This piece closes the bottom, front and rear of a field robot's body; measured from the ground under the middle of the wheelbase (x across, y rearward, z up), it fits between side panels at x = ±197, meets a ledge's underside at y = -355, z = 223, and ends under the deck's seal at y = 425, z = 395, with nothing lower than z = 100. It carries two motor brackets on M6 screws at x = ±42, y = 265 and 335, each with a torque of 70 N m about x, two arms on M8 screws at the front (x = ±182, z = 145), a bumper on M6 screws at the rear (x = ±160, z = 177 and 213), small M4 electronics on the floor, an M3 slide rail across the front (240 long, its middle at x = -16, z = 150) with its motor's bracket on M4 screws (x = 114, z = 181 and 209) and its home switch on M3 screws (x = -145 and -138, z = 170), and switches, sockets and a vent plug in the rear wall (z = 290 and 340, necks of 16 to 22 mm). Splashes and condensation must not collect inside, and three are needed a year.

One sheet can be floor and both end walls, so the only seams left are those to the side panels and the ledge, where it is welded. I take 3.04 mm 5052, which folds to an inner radius of 4 mm and welds well. It is laser-cut with all its holes and bent twice: 108 mm up at the front, 280 mm at the rear. The floor lies at z = 115, above the limit even with screw heads under it.

Each bracket's 70 N m becomes 70 / 0.07 = 1000 N on screws 70 mm apart, so those go right through the floor in 6.6 mm holes. M6 in 3 mm of aluminium would have three turns of thread, so the bumper's holes are 8.7 mm for pressed-in steel nuts; most M4 units get 5.4 mm holes for the same reason. The rail's M3 screws find six turns and go straight into the sheet. Two open 6 mm drains lie 20 mm from the end walls.

The part in CadQuery (millimetres):

```python
"""Belly pan."""

import cadquery as cq

FOIL = 0.91
THIN = 1.9
SHEET = 3.04
THICK = 4.76
SEAL_GAP = 1.6
BEND_R = {FOIL: 1, THIN: 2, SHEET: 4, THICK: 6}  # inner radius for each thickness
CLEAR = {3: 3.4, 4: 4.5, 5: 5.5, 6: 6.6, 8: 9}
CLINCH_HOLE = {4: 5.4, 6: 8.7}
WHEELBASE = 600
AXLE_Y = WHEELBASE / 2
BODY_X, FRONT_Y, REAR_Y, FLOOR_Z, DECK_Z = 200, -355, 425, 115, 400
LEDGE_Z = 226
INSIDE_X = BODY_X - SHEET
DECK_UNDER = DECK_Z - SHEET
WALL_TOP = DECK_UNDER - SEAL_GAP
RAIL_X = 182
BUMPER_Z = 195
BUMPER_X = 130
BUMPER_SCREWS = [(x * (BUMPER_X + 30), z) for x in (-1, 1) for z in (-18, 18)]
PANEL_Z, RESET_Z, STOP_X, KEY_X, SOCKET_X, DATA_X, VENT_X, PANEL_HOLE, SOCKET_HOLE = 340, 290, -150, 150, 110, -110, 60, 22.3, 16.2  # rear wall
DRAINS = ((0, -335), (0, 405))
DRAIN_D = 6
GEARBOX_IN = -132
BRACKET_X = BODY_X + GEARBOX_IN
BRACKET_SCREWS = (BRACKET_X - 26, 35)
# a boxed unit: where it stands, its screw holes
FLOOR_UNITS = {"Motor controller": ((0, 125), ((-52, -67), (52, 67))),
               "Contactor": ((0, 10), ((-30, 0), (30, 0))),
               "Fuse block": ((75, -65), ((0, -47), (0, 47))),
               "Converter": ((75, -170), ((-39, 0), (39, 0))),
               "Battery guard": ((-15, -60), ((0, -38), (0, 38))),
               "Safety relay": ((-85, -45), ((0, -47), (0, 47))),
               "Stop receiver": ((85, 15), ((-42, 0), (42, 0)))}
COMPUTER = ((-65, -160), ((-58, -40), (58, -40), (-58, 40), (58, 40)))
LOWER_ARM_Z = 145
GLAND_HOLE = 20.2
PROBE_X = -60
POT_X = PROBE_X
SHUTTLE = (-56, 144)
SLIDE_W = 27
SLIDE_L = 34.7
RAIL_PITCH = 25
LONG_RAIL = 240
STEPPER_FOOT = (18, 14)
SHUTTLE_RAIL_Z = 150
SHUTTLE_SCREW_Z = 195
SHUTTLE_MOTOR_X = 132
SHUTTLE_RAIL_X = POT_X + sum(SHUTTLE) / 2
HOME_SWITCH, HOME_SCREWS, HOME_GAP, HOME_BACK = (28, 10, 8), (-9, -2), 1.5, 20  # it looks at the flank of the rail's steel carriage
HOME_OFF = SLIDE_W / 2 + HOME_GAP + HOME_SWITCH[1] / 2
SHUTTLE_HOME = (POT_X + SHUTTLE[0] - HOME_BACK, SHUTTLE_RAIL_Z + HOME_OFF)
SIDES = (-1, 1)
FLOOR = cq.Plane.named("XY", (0, 0, FLOOR_Z))
FRONT = cq.Plane.named("XZ", (0, FRONT_Y, 0))
REAR = cq.Plane.named("XZ", (0, REAR_Y, 0))


def pierce(d, points, wall, depth=15):
    """Holes through a wall, from depth before each point to depth behind it."""
    return cq.Workplane(wall).pushPoints(points).circle(d / 2).extrude(depth, both=True)


def rail_screws(length, carriage):
    """Of the holes in a size 12 rail that its carriage leaves free, every second takes a screw, and the last; holes and carriage count from the rail's middle."""
    count = int((length - 10) // RAIL_PITCH)
    holes = [(k - count / 2) * RAIL_PITCH for k in range(count + 1)]
    free = [h for h in holes if abs(h - carriage) > SLIDE_L / 2 + 3]
    return sorted({*free[::2], free[-1]})


SHUTTLE_SCREWS = rail_screws(LONG_RAIL, -sum(SHUTTLE) / 2)


def stepper_foot(x, y, z):
    return [(x + STEPPER_FOOT[0] * y, z + side * STEPPER_FOOT[1]) for side in SIDES]


SHUTTLE_FOOT = stepper_foot(SHUTTLE_MOTOR_X, -1, SHUTTLE_SCREW_Z)
BRACKET_FEET = [(x * BRACKET_SCREWS[0], AXLE_Y + y * BRACKET_SCREWS[1]) for x in SIDES for y in SIDES]


def unit_screws(*units):
    return [(at[0] + x, at[1] + y) for at, screws in units for x, y in screws]


BEND = BEND_R[SHEET] + SHEET  # outer radius

pan = (
    cq.Workplane("YZ", origin=(-INSIDE_X, 0, 0))
    .moveTo(FRONT_Y, LEDGE_Z - SHEET)
    .lineTo(FRONT_Y, FLOOR_Z + BEND)
    .tangentArcPoint((FRONT_Y + BEND, FLOOR_Z), relative=False)
    .lineTo(REAR_Y - BEND, FLOOR_Z)
    .tangentArcPoint((REAR_Y, FLOOR_Z + BEND), relative=False)
    .lineTo(REAR_Y, WALL_TOP)
    .lineTo(REAR_Y - SHEET, WALL_TOP)
    .lineTo(REAR_Y - SHEET, FLOOR_Z + BEND)
    .tangentArcPoint((REAR_Y - BEND, FLOOR_Z + SHEET), relative=False)
    .lineTo(FRONT_Y + BEND, FLOOR_Z + SHEET)
    .tangentArcPoint((FRONT_Y + SHEET, FLOOR_Z + BEND), relative=False)
    .lineTo(FRONT_Y + SHEET, LEDGE_Z - SHEET)
    .close()
    .extrude(2 * INSIDE_X)
)

pan = (
    pan
    .cut(pierce(CLINCH_HOLE[4], unit_screws(*FLOOR_UNITS.values()), FLOOR))
    .cut(pierce(CLEAR[4], unit_screws(COMPUTER), FLOOR))
    .cut(pierce(CLEAR[6], BRACKET_FEET, FLOOR))
    .cut(pierce(DRAIN_D, DRAINS, FLOOR))
    .cut(pierce(CLEAR[8], [(side * RAIL_X, LOWER_ARM_Z) for side in SIDES], FRONT))
    .cut(pierce(3, [(SHUTTLE_RAIL_X + x, SHUTTLE_RAIL_Z) for x in SHUTTLE_SCREWS] + [(SHUTTLE_HOME[0] + x, SHUTTLE_HOME[1]) for x in HOME_SCREWS], FRONT))
    .cut(pierce(CLINCH_HOLE[4], SHUTTLE_FOOT, FRONT))
    .cut(pierce(CLINCH_HOLE[6], [(x, BUMPER_Z + z) for x, z in BUMPER_SCREWS], REAR))
    .cut(pierce(PANEL_HOLE, [(STOP_X, PANEL_Z), (STOP_X, RESET_Z), (KEY_X, PANEL_Z)], REAR))
    .cut(pierce(SOCKET_HOLE, [(x, PANEL_Z) for x in (SOCKET_X, DATA_X)], REAR))
    .cut(pierce(GLAND_HOLE, [(VENT_X, PANEL_Z)], REAR))
)

result = pan
```
